Each ankle of a walking robot is moved by two drives in the calf, and each drive works a push rod through a crank, which is this part. The datum is the drive's output face, a disc 40 mm across with an 18 mm pilot, six M3 threads on a 27 mm circle and a 4 mm dowel standing 4 mm proud on the same circle, opposite the crank's arm. The calf's wall surrounds it with a 42 mm hole and ends 4 mm in front of the datum. The rod's ball is 18 mm wide with a 6 mm bore. Its centre must lie 46 mm from the axis and 30.5 mm in front of the datum, or the rod hits the calf when the toe lifts. The drive gives 30 N m at peak, and the controller holds the rod's pull to 650 N. Allow for 400 pieces a year.

The crank starts inside the calf's wall and works outside it. A round hub, 38 mm across and 4.5 mm high, passes through the 42 mm hole. The arm then begins 0.5 mm clear of the calf and is 7 mm thick and 15 mm wide.

To bring the ball out to 30.5 mm, the arm ends in a boss 10 mm high and 15 mm across with an M6 thread. Making the whole arm that thick would only add weight. With 650 N acting 19 mm above the arm, the boss sees about 38 MPa. The arm bends with 65 MPa beside the hub. The same pull acts 22.5 mm above the middle of the arm's thickness and twists it with about 80 MPa of shear, which is worse: it equals about 140 MPa in tension. So the arm is 7075, with 20 mm fillets where it joins the hub.

Six M3 screws sit on 6 mm of metal with their heads sunk below the surface, and the pilot and dowel place the part. It is milled from plate on both sides. It has no left or right hand, so one kind serves all four places.

The part in CadQuery (millimetres):

```python
"""Ankle crank."""

import cadquery as cq

PITCH = {6: 1.0}
CLEARANCE = {3: 3.4}
COUNTERBORE = {3: 6.2}
LEAD_IN = 0.5
DISC_D = 40  # output disc
PILOT_D = 18
OUT_PCD = 27
OUT_M = 3
DOWEL_D = 4
WALL_T = 4.5  # a link's wall in front of the housing
OUT_GRIP = 6  # metal under the heads of output screws
ANKLE_CRANK, ANKLE_CRANK_T, ANKLE_CRANK_W = 46, 11.5, 15
ANKLE_BOSS, ANKLE_BOSS_THREAD = 10, 10  # the crank's boss holds the rod clear of the calf when the toe is lifted and the foot rolled

top = cq.Workplane("XY", origin=(0, 0, ANKLE_CRANK_T))
boss_top = cq.Workplane("XY", origin=(0, 0, ANKLE_CRANK_T + ANKLE_BOSS))

arm = (
    cq.Workplane("XY", origin=(0, 0, WALL_T))
    .center(ANKLE_CRANK / 2, 0)
    .slot2D(ANKLE_CRANK + ANKLE_CRANK_W, ANKLE_CRANK_W)
    .extrude(ANKLE_CRANK_T - WALL_T)
)
crank = (
    cq.Workplane("XY", origin=(0, 0, WALL_T))
    .circle(DISC_D / 2)
    .extrude(ANKLE_CRANK_T - WALL_T)
    .union(arm)
    .edges("|Z")
    .edges(cq.selectors.BoxSelector((15, -10, 0), (22, 10, ANKLE_CRANK_T)))
    .fillet(20)
)
crank = crank.union(cq.Workplane("XY").circle((DISC_D - 2) / 2).extrude(WALL_T))
crank = crank.union(top.center(ANKLE_CRANK, 0).circle(ANKLE_CRANK_W / 2).extrude(ANKLE_BOSS))

# pilot bore with its lead-in
crank = (
    crank.copyWorkplane(top)
    .hole(PILOT_D)
    .faces("<Z")
    .edges(cq.selectors.RadiusNthSelector(0))
    .chamfer(LEAD_IN)
)

# dowel hole and six counterbored holes
crank = (
    crank.copyWorkplane(top)
    .pushPoints([(-OUT_PCD / 2, 0)])
    .hole(DOWEL_D)
    .copyWorkplane(top)
    .polarArray(OUT_PCD / 2, 30, 360, 6)
    .cboreHole(CLEARANCE[OUT_M], COUNTERBORE[OUT_M], ANKLE_CRANK_T - OUT_GRIP)
)

# blind thread, drilled a few pitches deeper
crank = (
    crank.copyWorkplane(boss_top)
    .pushPoints([(ANKLE_CRANK, 0)])
    .hole(6, ANKLE_BOSS_THREAD)
    .copyWorkplane(boss_top)
    .pushPoints([(ANKLE_CRANK, 0)])
    .hole(6 - PITCH[6], ANKLE_BOSS_THREAD + 3 * PITCH[6])
)

result = crank
```
